For sewer pipes as small as 200 mm bore, a crawler runs on four narrow wheels, and each needs a tyre that grips wet, greasy pipe and keeps the metal hub off the wall. Distances count outward from the crawler's middle plane: the hub offers a 108 mm seat from 44 to 73 mm, ends there in a 112 mm flange, and continues at 108 mm diameter to its outer face at 79 mm; the hull's recess is 134 mm across with its wall at 42.5 mm, and a larger wheel sometimes bolted over the hub has a 136 mm bore from 62 mm outward. Each tyre carries up to 100 N and 6 N m, in sewage and grit, under 50 m of water, from -5 to 40 °C; the yearly need is 480.

Fat and oil in sewage decide the rubber: NBR. A solid section keeps its shape at 50 m, where an air-filled tyre would collapse.

The tyre is 130 mm across, which leaves 2 mm to the hull's recess and 3 mm to the large wheel's bore. It fills the seat, 29 mm wide, up to the flange.

The outer shoulder is nearly square, with a 1 mm chamfer. In a 200 mm pipe that corner touches first and the hub stays about 2 mm clear. A shoulder rounded to 10 mm would let the hub touch the wall.

Forty tapered cross grooves, 3 mm deep, give edges that bite through slime. They widen outward, so they leave the mould easily and shed grit. 8 mm of rubber remains below them.

It is compression-moulded, then bonded to the hub. 6 N m at 54 mm radius is 111 N over 9,800 mm², about 0.01 MPa in the bond.

CAD program (CadQuery, mm):

```python
"""Small tyre."""

import cadquery as cq

SMALL_R, SMALL_IN, SMALL_OUT, SMALL_RIBS = 65, 44, 73, 40
HUB_R = 54

# A profile of (radius, z) turned about z.
part = (
    cq.Workplane("XZ")
    .polyline([
        (HUB_R, SMALL_IN),
        (SMALL_R, SMALL_IN),
        (SMALL_R, SMALL_OUT - 1),
        (SMALL_R - 1, SMALL_OUT),
        (HUB_R, SMALL_OUT),
    ])
    .close()
    .revolve(360, (0, 0, 0), (0, 1, 0))
)

# Tread grooves, 3 wide at the floor and 5 wide at the top.
groove = (
    cq.Workplane("XY")
    .workplane(offset=SMALL_IN - 1)
    .polyline([(62, -1.5), (66, -2.5), (66, 2.5), (62, 1.5)])
    .close()
    .extrude(SMALL_OUT - SMALL_IN + 2)
    .val()
)
grooves = (
    cq.Workplane("XY")
    .polarArray(0, 0, 360, SMALL_RIBS)
    .eachpoint(lambda loc: groove.moved(loc))
)

result = part.cut(grooves)
```
